Background: the riser under a take-out robot is a welded box between a foot plate and a top flange. The flange overhangs the box and is bolted to the structure above. This part supports that overhang along the long sides.

Requirements:

- Fit between foot and flange, 511 mm apart, against the box's flat wall.
- The flange overhangs the wall by 50 mm, the foot by 100 mm.
- The flange's bolts lie 28 mm out from the wall; the worst one pulls with about 12 kN.
- The foot's M24 bolts lie 65 mm out from the wall and at least 90 mm to the side of this part; they need room for a socket.
- The wall's own welds to foot and flange run through both inner corners.
- 960 a year, eight on each robot.

A bolt pulling 12 kN at 28 mm from the wall bends the flange with 336 N m. An upright plate under the overhang takes this as a couple along its tall weld to the wall.

I cut it from 8 mm S235 by laser, 511 mm high and 46 mm deep. That depth stops 4 mm short of the flange's edge, which leaves a ledge for the weld. The M24 bolts stand at least 90 mm to the side, so a socket passes freely.

The two inner corners are cut off by 12 mm, so the rib passes over the wall's welds instead of needing to be ground to fit. The shape is symmetrical top to bottom, so it can't be fitted upside down.

The part in OpenSCAD (millimetres):

```openscad
// Riser rib.

$fn = 96;

FLANGE_STOCK = 3;  // on a flange's seat, milled away after welding
RISER_H = 555;
RISER_WALL = 8;
FLANGE_T = 25 - FLANGE_STOCK;
RIB_OUT = 46;
RIB_H = RISER_H - 2 * FLANGE_T;

// A rib, its inner corners cut off to clear the welds.
module rib_sketch(foot) {
    snipe = 12;
    polygon([
        [snipe, 0],
        [foot, 0],
        [RIB_OUT, RIB_H],
        [snipe, RIB_H],
        [0, RIB_H - snipe],
        [0, snipe]
    ]);
}

module riser_rib() {
    rotate([90, 0, 0])
        linear_extrude(height = RISER_WALL, center = true)
            rib_sketch(RIB_OUT);
}

riser_rib();
```
